Shielding gas has to be led round the contact tip of a robot's MIG torch by a replaceable part that stands arc heat and spatter and is itself dead. Forward from the end of the torch's neck: the brass jacket that carries it has a male 13/16-20 thread from −27 to −4 mm, a ceramic ring of 19.2 mm outside diameter lies at −4 to 3 mm, a live gas diffuser of 14 mm, with a 17 mm collar at 0 to 2 mm, reaches to 22 mm, and the live tip, 8 mm thick and slimmer at its point, ends at 43 mm. It should reach into corners of the work, stay clear of live metal, and be made 3,000 times a year.

Heat decides the material. Copper carries it back from the mouth into the jacket through some 20 mm of engaged thread. I start from thick copper tube whose 15.875 mm bore is already right for the mouth, so only the rear is bored out and tapped.

Ahead of the thread the bore is 19.4 mm over the ceramic ring. It then steps to 17.6 mm at 3 mm, so the ring can't move forward; the step's edge stays about 1 mm from the diffuser's collar, the smallest gap to live metal. The 17.6 mm bore leaves 1.8 mm round the live diffuser. From 26 to 32 mm it tapers to 15.875 mm, which leaves 3.9 mm round the tip for the gas.

The nozzle ends at 45 mm, 2 mm past the tip, so gas covers the arc and the tip is shielded from knocks. Outside it is 24 mm across and tapers from 26 mm onward to 19 mm at the mouth to get into corners. The wall there is still 1.6 mm.

CAD program (CadQuery, mm):

```python
"""Gas nozzle."""

import cadquery as cq

LEAD = 0.5
TIP_LEAD = 0.3
JACKET = 20.637
JACKET_END = -4
INSULATOR_END = 3
NOZZLE_START = -24
NOZZLE_END = 45

# (diameter, level) points
OUTSIDE = [
    (24 - 2 * LEAD, NOZZLE_START),
    (24, NOZZLE_START + LEAD),
    (24, 26),
    (19, NOZZLE_END),
]
INSIDE = [
    (JACKET + 2 * LEAD, NOZZLE_START),
    (JACKET, NOZZLE_START + LEAD),
    (JACKET, JACKET_END + 2),
    (19.4, JACKET_END + 2),
    (19.4, INSULATOR_END),
    (17.6, INSULATOR_END),
    (17.6, 26),
    (15.875, 32),
    (15.875, NOZZLE_END - TIP_LEAD),
    (15.875 + 2 * TIP_LEAD, NOZZLE_END),
]

result = (
    cq.Workplane("XZ")
    .polyline([(d / 2, level) for d, level in OUTSIDE + INSIDE[::-1]])
    .close()
    .revolve(360, (0, 0), (0, 1))
)
```
